The shelves of a delivery robot hang between two side frames. This is the left frame's front member, which rises from the nose and becomes the top rail. Origin: deck top at mid-length; x rearward, z up.

- Bottom: it meets a steel tube piece, 31.8 x 19 mm, at (−226.3, 44.2), leaning back 16°.
- Top: it meets a cast steel elbow of the same outline at (239, 662.1), level. The elbow's spigot is 28.45 x 16.35 mm.
- Three shelves are screwed to its inner face with M5 at (−184, 192), (−113, 401) and (−5, 586). The rivet nuts need 7 mm holes. Each shelf can bring 75 N here.
- It is in full view, and people take hold of it.
- It is wiped daily with cleaning agents.
- 1,000 a year.

Both neighbours have the outline of a rectangular tube, and one continuous tube between them avoids a visible joint. I use 31.75 x 19.05 x 1.2 mm S235, whose inside also takes the elbow's spigot. The deeper side lies in the plane of the bends, where the shelves load it.

The line starts straight at 16°. It then curves 18° through a radius of 1,000 mm and, after 50 mm straight, 56° through 165 mm into the level rail. The tighter bend is about five times the tube's depth.

As a check I let the foot carry everything. Three loads of 75 N at levers of 55, 126 and 234 mm give 31 N m. Over 953 mm³ that is 33 MPa, so the thin wall is enough.

The 7 mm holes go through the inner wall only, which keeps the outside plain. White powder is applied after welding.

The model, in build123d:

```python
"""Front leg left."""

import math
from build123d import *

TUBE_A, TUBE_B, TUBE_WALL, TUBE_R = 31.75, 19.05, 1.2, 1.8
RIVET_NUT = {4: (6, 9, 1, 12.5, 7, 4.7), 5: (7, 10, 1, 13, 5.5, 5.6)}  # hole, head, head height, length, thread, neck
BASE_L = 550
REAR = BASE_L / 2
DECK_Z = 372
FRAME_TOP = 1050
LEG_FOOT_X, LEG_LEAN, LEG_R1, LEG_TURN1, LEG_FLAT, LEG_R2 = -239, 16, 1000, 18, 50, 165
SHOE_L = 46  # the leg's slanted end is a sawn piece of the same tube, welded on and ground flush
ELBOW_R = 36
ELBOW_X = REAR - ELBOW_R
SHELF_RIM, SHELF_TOPS = 15, (594, 803, 988)
LUG_DOWN = 15


def sin(a):
    return math.sin(math.radians(a))


def cos(a):
    return math.cos(math.radians(a))


def tan(a):
    return math.tan(math.radians(a))


def drill(places, d, plane=Plane.XY, depth=None):
    """Holes square to a plane: right through, or so deep each way."""
    with Locations(*[plane.location * Location(p) for p in places]):
        Cylinder(d / 2, 2 * (depth or 2000), mode=Mode.SUBTRACT)


def tube_section(w, h):
    with BuildSketch() as section:
        RectangleRounded(w, h, TUBE_R)
        RectangleRounded(w - 2 * TUBE_WALL, h - 2 * TUBE_WALL, TUBE_R - TUBE_WALL, mode=Mode.SUBTRACT)
    return section.sketch.face()


def leg_line():
    """The front leg's centre line: (x, z, lean from upright) at the shoe, at the ends of its two bends, and at the elbow."""
    mid = LEG_LEAN + LEG_TURN1
    rise = LEG_R1 * (sin(mid) - sin(LEG_LEAN)) + LEG_FLAT * cos(mid) + LEG_R2 * (1 - sin(mid))
    z = FRAME_TOP - TUBE_A / 2 - DECK_Z - rise
    line = [(LEG_FOOT_X + SHOE_L * sin(LEG_LEAN), SHOE_L * cos(LEG_LEAN), LEG_LEAN), (LEG_FOOT_X + z * tan(LEG_LEAN), z, LEG_LEAN)]
    for dx, dz, lean in ((LEG_R1 * (cos(LEG_LEAN) - cos(mid)), LEG_R1 * (sin(mid) - sin(LEG_LEAN)), mid), (LEG_FLAT * sin(mid), LEG_FLAT * cos(mid), mid), (LEG_R2 * cos(mid), LEG_R2 * (1 - sin(mid)), 90)):
        line.append((line[-1][0] + dx, line[-1][1] + dz, lean))
    return line + [(ELBOW_X, line[-1][1], 90)]


def leg_x(z):
    """Where the front leg's centre line passes a height above the deck."""
    line = leg_line()
    for (x0, z0, a0), (_, z1, _), r in zip(line, line[1:], (0, LEG_R1, 0, LEG_R2)):
        if z <= z1:
            return x0 + (r * (cos(a0) - math.sqrt(1 - (sin(a0) + (z - z0) / r) ** 2)) if r else (z - z0) * tan(a0))


LUG_Z = [top - SHELF_RIM - LUG_DOWN for top in SHELF_TOPS]
LEG_FIX = [(round(leg_x(z - DECK_Z)), z) for z in LUG_Z]
side = -1

line = leg_line()
points, ways = [(x, 0, z) for x, z, _ in line], [(sin(a), 0, cos(a)) for _, _, a in line]
with BuildPart() as leg:
    with BuildLine() as path:
        for k, (a, b) in enumerate(zip(points, points[1:])):
            TangentArc(a, b, tangent=ways[k]) if k % 2 else Line(a, b)
    sweep(Plane(points[0], x_dir=(0, 1, 0), z_dir=ways[0]) * tube_section(TUBE_B, TUBE_A), path.wire())
    drill([(x, z - DECK_Z) for x, z in LEG_FIX], RIVET_NUT[5][0], Plane.XZ.offset(side * TUBE_B / 2), 3)

result = leg.part
```
